We need the last gear of a robot's side brush drive, 150,000 a year. It is fixed on a knurled 4 mm steel shaft between two bushes, whose faces are 10.55 mm apart. Measured from the lower face, a nylon pinion of 10 teeth, module 0.5, with a profile shift of +0.4, drives it between 5.0 and 10.4 mm, at a centre distance of 17 mm and 5.8:1. The pinion's own larger wheel, 13.3 mm in radius, turns on the same axis as the pinion, between 0.5 and 5.0 mm. The gear runs in grease at 180 rpm with 0.03 N m, and 0.12 at most.

The ratio asks for 58 teeth. A shift of -0.4 answers the pinion's +0.4 and keeps the centre distance at 17 mm. Acetal runs well against nylon and holds its size in damp air.

The peak of 0.12 N m is 8.3 N at the 14.5 mm pitch radius. Over a 5 mm face that is about 8 MPa at the tooth's root, so strength is no worry.

The hub is tighter. The neighbouring wheel's tips come within 17 - 13.3 = 3.7 mm of this shaft's axis, so the hub below the teeth is 6.6 mm across and clears them by 0.4. It reaches down to the lower bush, so the gear places itself, with 0.3 mm of end play in all. Its 3.94 mm bore is pressed on the knurl.

Both faces are cored to a 2.4 mm web, which leaves 1.6 mm of rim under the teeth. Even walls keep the moulded gear round.

The part in CadQuery (millimetres):

```python
"""Brush output gear. The lower bush's face, from which the brief measures, lies on z = 2.5."""

import math
import cadquery as cq

TIGHT = 0.06  # steel pins and shafts in plastics
CASE_FLOOR = 2.5
LAYER_B = (7.9, 12.9)
SHAFT_D = 4
BRUSH_2 = (0.5, 10, 58)
SHIFT, BACKLASH = {10: 0.4, 12: 0.3, 13: 0.3}, 0.16  # in modules


def polar(r, angle):
    return r * math.cos(math.radians(angle)), r * math.sin(math.radians(angle))


def gear_outline(plane, module, teeth, shift, addendum=1.0):
    """Involute teeth of 20 degrees, one of them on +x."""
    alpha, pitch = math.radians(20), module * teeth / 2
    base, root, tip = pitch * math.cos(alpha), pitch + module * (shift - 1.25), pitch + module * (shift + addendum)
    involute = lambda a: math.tan(a) - a
    thick = (math.pi / 2 + 2 * shift * math.tan(alpha) - BACKLASH / 2) / teeth + involute(alpha)
    half = lambda r: math.degrees(thick - involute(math.acos(min(base / r, 1))))
    mid, step = (root + tip) / 2, 360 / teeth
    profile = plane.moveTo(*polar(root, -half(root)))
    for a in (k * step for k in range(teeth)):
        profile = (
            profile.threePointArc(polar(mid, a - half(mid)), polar(tip, a - half(tip)))
            .lineTo(*polar(tip, a + half(tip)))
            .threePointArc(polar(mid, a + half(mid)), polar(root, a + half(root)))
            .lineTo(*polar(root, a + step - half(root)))
        )
    return profile.close()


def wheel_gear(stage, layer, hub_r):
    """The wheel of a stage, cored out on both sides to a web."""
    module, pinion, teeth = stage
    rim = module * (teeth / 2 - SHIFT[pinion] - 1.25) - 1.6
    plane = cq.Workplane("XY", origin=(0, 0, layer[0]))
    wheel = gear_outline(plane, module, teeth, -SHIFT[pinion]).extrude(layer[1] - layer[0])
    for z in (layer[0], layer[1] - 1.3):
        wheel = wheel.cut(cq.Workplane("XY", origin=(0, 0, z)).circle(rim).circle(hub_r).extrude(1.3))
    return wheel


stage = BRUSH_2
hub_d = 6.6

hub = (
    cq.Workplane("XY", origin=(0, 0, LAYER_B[0]))
    .circle(hub_d / 2)
    .extrude(CASE_FLOOR + 0.15 - LAYER_B[0], taper=1)
)
gear = (
    wheel_gear(stage, LAYER_B, hub_d / 2)
    .union(hub)
    .faces(">Z")
    .workplane(origin=(0, 0, 0))
    .hole(SHAFT_D - TIGHT)
)

result = gear
```
